The ash drawer of a stove slides into a sheet steel housing under the base, and this part frames the housing's mouth and gives the drawer's rope seal something flat to close on. Measure down from the base's underside and out from the centre line. The housing is 1.5 mm sheet, 387 mm wide inside, with its floor's top face 90.5 mm down. The pan is 384 mm wide, runs on that floor, and its rim is 37 mm down. The rope is 6.4 mm thick; its middle line is a rectangle reaching 216.5 mm to each side, from 30.5 to 96.5 mm down. Shutting the drawer may press on it with 75 N. Stray air must not get in over the pan. Make 2,000 a year.

The rope needs one flat face all the way round, without a joint under it, so I cut the whole frame from a single sheet. It is 1.5 mm DC01 like the housing, laser cut, folded once, welded on, then painted.

The frame is 444 mm wide and reaches 102 mm down, which leaves about 2 mm outside the rope. The mouth is 387 mm wide and runs from 36 to 91 mm down. Its top clears the pan's rim by 1 mm, and its lower edge sits 0.5 mm below the floor so that the pan does not catch on it.

Above the mouth the sheet runs up to the base and folds back 16 mm, which closes the gap over the pan and stiffens the long edge. The side parts stop 4.5 mm below the base, clear of the fold. The fold has a 1.5 mm inside radius, one sheet thickness.

CAD program (OpenSCAD, mm):

```openscad
// Housing lintel.

$fn = 96;

SEAT_Z = 205;
SHEET = 1.5;
BEND_R = 1.5;
BOX_X = 195;
BOX_Z = 113;
LINTEL_X = BOX_X - SHEET;
LINTEL_D = 16;
LAND_X = 222;
LAND_Z = 103;
MOUTH_Z = 169;
PAN_Z0 = BOX_Z + SHEET;
BEND = BEND_R + SHEET;

function arc(c, r, a0, a1, n = $fn / 4) =
    [for (i = [0:n]) let (a = a0 + (a1 - a0) * i / n) c + r * [cos(a), sin(a)]];

module oblong(x0, x1, z0, z1, r) {
    hull()
        for (x = [x0 + r, x1 - r], z = [z0 + r, z1 - r])
            translate([x, z]) circle(r);
}

// The folded sheet over the mouth.
module lintel_strip() {
    foot = MOUTH_Z - SEAT_Z;
    rotate([90, 0, 90])
        linear_extrude(2 * LINTEL_X, center = true)
            polygon(concat(
                [[0, foot]],
                arc([BEND, -BEND], BEND, 180, 90),
                [[LINTEL_D, 0], [LINTEL_D, -SHEET]],
                arc([BEND, -BEND], BEND_R, 90, 180),
                [[SHEET, foot]]
            ));
}

// The lintel runs on round the mouth, as a flat land for the drawer's rope.
module lintel_land() {
    translate([0, SHEET, 0])
        rotate([90, 0, 0])
            linear_extrude(SHEET)
                difference() {
                    oblong(-LAND_X, LAND_X, LAND_Z - SEAT_Z, -BEND - SHEET, 3);
                    // mouth
                    oblong(-LINTEL_X, LINTEL_X, PAN_Z0 - 0.5 - SEAT_Z, MOUTH_Z - SEAT_Z, 1);
                }
}

union() {
    lintel_strip();
    lintel_land();
}
```
